A GL45 solvent bottle is closed by a ported insert that must not turn with the thread. Design the part that screws onto the neck and presses the insert down. Heights are from the underside of the insert's head.

- Neck: 44.7 to 45 mm outside, 4 mm pitch, taking a 45.3 × 4 mm cap thread of at least 2.5 turns. The shoulder is 24 mm below the rim
- Insert: head 39.5 mm across, ramped from 38.7 mm at its top. Below it a neck 38.4 mm across and 2.3 mm long, then a flange 42 mm across and 3 mm thick. The seal meets the rim 9.6 mm down
- The insert enters from below, stays captive and spins freely
- Bare hands, up to 2 N m, giving about 260 N on the flange
- Outside limit 65 mm across
- Solvent splashes; 121 °C autoclave
- 20,000 a year

The volume and the long thread suit injection moulding in PP, which stands the solvents and the autoclave. An unscrewing core forms the thread, 13 mm or 3¼ turns long.

A lip 2 mm thick with a 38.8 mm bore runs in the insert's neck with 0.2 mm of play a side and 0.3 mm along the axis. The head overlaps it by 0.35 mm a side, little enough to snap through. At 260 N the lip bears on the flange with under 2 MPa.

The part is 25 mm high, so its mouth stops well above the bottle's shoulder. The skirt is 49 mm across, where 2 N m would take 82 N of grip. A knurled band 58.5 mm across brings that down to 69 N. The band is hollow beneath, with a 1.6 mm wall, to avoid a thick section. Eight arched gussets tie it to the skirt and shoulder, and hold the part in the cavity while the core unscrews.

The model, in CadQuery:

```python
"""Collar. z = 0 is its mouth; the underside of the insert's head lies at its top, z = 25."""

from math import radians, tan
import cadquery as cq

DRAFT, FINE_DRAFT, EDGE, ROUND, WALL = 1, 0.6, 0.3, 0.5, 2
GL45_D = 45.3
GL45_FROM = 4
GL45_TO = 17
COLLAR_H, SKIRT_D, SHOULDER_D, SHOULDER_Z, SHOULDER_DRAFT = 25, 49, 47.2, 21.3, 3
BAND_D, BAND_Z, BAND_TOP = 57.8, 13.5, 18.5
KNURLS, KNURL_D, RIBS, RIB_D, RIB_Z, RIB_PROUD = 120, 1.2, 64, 1.7, 2.5, 0.35
GUSSETS = 8
GUSSET_T = 1.8
GUSSET_R = 28
GUSSET_Z = 3.5
BAND_WALL, MOUTH_D, ROOM_D, ROOM_Z, LIP_D, LIP_Z = 1.6, 45.8, 42.6, 20, 38.8, COLLAR_H - WALL


def lean(length, angle=DRAFT):
    return abs(length) * tan(radians(angle))


def grip_rib(d, length):
    """A round, drafted rib with a domed end."""
    end_r = d / 2 - lean(length)
    rib = cq.Workplane(obj=cq.Solid.makeCone(d / 2, end_r, length))
    return rib.faces(">Z").edges().fillet(end_r - 0.1)


def web(profile, way):
    """A web that thins away from the band top, upward (way 1) or downward (way -1), with a rounded arch."""
    tip_z, root_z = BAND_TOP + way * BAND_TOP, BAND_TOP - way * WALL
    tip_y = GUSSET_T / 2 - lean(BAND_TOP, FINE_DRAFT)
    root_y = GUSSET_T / 2 + lean(WALL, FINE_DRAFT)
    sides = (
        cq.Workplane("YZ")
        .polyline([(-tip_y, tip_z), (tip_y, tip_z), (root_y, root_z), (-root_y, root_z)])
        .close()
        .extrude(BAND_D)
    )
    return profile.extrude(2 * GUSSET_T).intersect(sides).edges("not %LINE").fillet(ROUND)


def gusset():
    """An arched web that ties the band to the shoulder above and the skirt below."""
    top_r, low_r = SHOULDER_D / 2 - WALL / 2, SKIRT_D / 2 - ROUND
    plane = cq.Workplane("XZ", origin=(0, GUSSET_T, 0))
    # both webs end inside the wall of the collar
    upper = (
        plane.moveTo(GUSSET_R, BAND_TOP)
        .ellipseArc(GUSSET_R - top_r, COLLAR_H - EDGE - BAND_TOP, 0, 90)
        .lineTo(top_r, SHOULDER_Z)
        .lineTo(GUSSET_R - WALL / 2, BAND_TOP)
        .close()
    )
    upper = web(upper, 1)
    plane = cq.Workplane("XZ", origin=(0, GUSSET_T, 0))
    lower = (
        plane.moveTo(low_r, GUSSET_Z)
        .ellipseArc(GUSSET_R - low_r, BAND_Z - GUSSET_Z, -90, 0)
        .lineTo(GUSSET_R, BAND_TOP - ROUND)
        .lineTo(GUSSET_R - WALL / 2, BAND_TOP - ROUND)
        .lineTo(low_r, BAND_TOP + WALL / 2)
        .close()
    )
    lower = web(lower, -1)
    return upper.union(lower)


def ring(part, r, count, z=0):
    """Copies of a part, evenly spaced around the axis."""
    shape = part.val()
    return (
        cq.Workplane("XY", origin=(0, 0, z))
        .polarArray(r, 0, 360, count)
        .eachpoint(lambda loc: shape.moved(loc), True)
    )


skirt_r, band_r, shoulder_r = SKIRT_D / 2, BAND_D / 2, SHOULDER_D / 2
root_r, inner_r, band_lean = skirt_r + lean(BAND_TOP), band_r - BAND_WALL, lean(BAND_TOP - BAND_Z)

# skirt, hollow band and shoulder
collar = (
    cq.Workplane("XZ")
    .polyline([
        (0, 0), (skirt_r, 0), (root_r, BAND_TOP), (root_r + WALL / 2, BAND_TOP),
        (inner_r - band_lean, BAND_TOP - WALL / 2), (inner_r, BAND_Z), (band_r, BAND_Z),
        (band_r - band_lean, BAND_TOP), (shoulder_r, SHOULDER_Z),
        (shoulder_r - lean(COLLAR_H - SHOULDER_Z, SHOULDER_DRAFT), COLLAR_H), (0, COLLAR_H),
    ])
    .close()
    .revolve(360, (0, 0, 0), (0, 1, 0))
)
collar = collar.faces("<Z or >Z").edges("%CIRCLE").fillet(ROUND)
collar = (
    collar.edges("%CIRCLE")
    .filter(lambda e: min(abs(e.Center().z - SHOULDER_Z), abs(e.Center().z - BAND_TOP + WALL / 2)) < 0.01)
    .fillet(WALL / 2)
)

bore = (
    cq.Workplane("XZ")
    .polyline([
        (0, 0), (MOUTH_D / 2, 0),
        (GL45_D / 2, GL45_FROM),  # lead-in for the neck
        (GL45_D / 2, GL45_TO),  # GL45 thread
        (ROOM_D / 2, ROOM_Z), (ROOM_D / 2 - lean(LIP_Z - ROOM_Z), LIP_Z), (0, LIP_Z),
    ])
    .close()
    .revolve(360, (0, 0, 0), (0, 1, 0))
    .faces(">Z")
    .edges("%CIRCLE")
    .fillet(EDGE)
)
lip = cq.Workplane("XY", origin=(0, 0, LIP_Z)).circle(LIP_D / 2).extrude(COLLAR_H - LIP_Z)
collar = collar.cut(bore).cut(lip)

knurl = grip_rib(KNURL_D, BAND_TOP - BAND_Z - 0.1)
collar = collar.union(ring(knurl, band_r + RIB_PROUD - KNURL_D / 2, KNURLS, BAND_Z))

rib = grip_rib(RIB_D, BAND_TOP + ROUND - RIB_Z).rotate((0, 0, 0), (1, 0, 0), 180)
collar = collar.union(ring(rib, root_r + RIB_PROUD - RIB_D / 2, RIBS, BAND_TOP + ROUND))

collar = collar.union(ring(gusset(), 0, GUSSETS))

result = collar
```
